Spray nozzles hang below a drone's motors on thin tubes. This part joins such a tube to the flat cover under the motor. Depths count down from the cover's face, on the tube's axis.
- Cover: two M3 threads, 12 mm to either side of the axis, entered from below by M3 x 8 screws with 5.7 mm heads. At least 3 mm of thread must be used.
- Tube: 12 mm outside, upright, never taken out again; its top end stands at 8 mm.
- The tube carries a 36 g nozzle at 150 mm. A hose enters the tube's side from 49 mm down.
- A lamp lens begins 23 mm from the axis on the inboard side.
- Wet with spray; knocked now and then in handling.
- 1,200 a year.

Knocks on the nozzle, not its weight, try to lever this joint apart, so the tube gets a long seat. The bore runs from 8 mm down to the lower end at 45 mm, which gives 37 mm of bonded length and ends 4 mm above the hose's opening. At 12.3 mm it leaves 0.15 mm all round for adhesive. The solid 8 mm at the top is the stop that sets the tube's height.

The shape is round, so it is turned from 6061-T6 bar. The flange is 30 mm across, just enough to carry the screw heads, which reach 14.85 mm from the axis, and it stays clear of the lens. At 4 mm thick it leaves 4 mm of an M3 x 8 for the cover. Below it the body is 18 mm thick, so the heads pass it by 0.15 mm, and it tapers to 16 mm at the end.

The part in build123d (millimetres):

```python
"""Rod root."""

from functools import cache
from build123d import *

SIDES = (1, -1)
M3_CLEAR = 3.4
ROOT_FLANGE, ROOT_T, ROOT_D, ROOT_L, ROOT_SCREW = 30, 4, (18, 16), 45, 12
ROD_D = 12
ROD_TOP = -8
ROD_SEAT = ROD_D + 0.3
Z = Vector(0, 0, 1)


def boss(d, at, along, length, mode=Mode.ADD):
    add(Solid.make_cylinder(d / 2, length, Plane(at, z_dir=along)), mode=mode)


def hole(d, at, along, depth):
    boss(d, at, along, depth, Mode.SUBTRACT)


def holes(d, spots, z, depth):
    """Upright holes from height z; a negative depth goes down."""
    add([Solid.make_cylinder(d / 2, abs(depth), Plane((x, y, min(z, z + depth)))) for x, y in spots], mode=Mode.SUBTRACT)


def turned(profile, axis=Axis.Z, mode=Mode.ADD):
    """Revolves (diameter, station) points about the x or z axis."""
    points = [(d / 2, 0, s) if axis == Axis.Z else (s, 0, d / 2) for d, s in profile]
    revolve(Face(Wire.make_polygon(points)), axis, mode=mode)


ROOT_PROFILE = [(ROOT_D[1] - 1, -ROOT_L), (ROOT_D[1], 0.5 - ROOT_L), (ROOT_D[0], -ROOT_T), (ROOT_FLANGE, -ROOT_T), (ROOT_FLANGE, 0)]


@cache
def make_rod_root():
    with BuildPart() as root:
        turned([(0, -ROOT_L), *ROOT_PROFILE, (0, 0)])
        hole(ROD_SEAT, (0, 0, ROD_TOP), -Z, ROOT_L)
        holes(M3_CLEAR, [(0, s * ROOT_SCREW) for s in SIDES], 0, -ROOT_T)
    return root.part


result = make_rod_root()
```
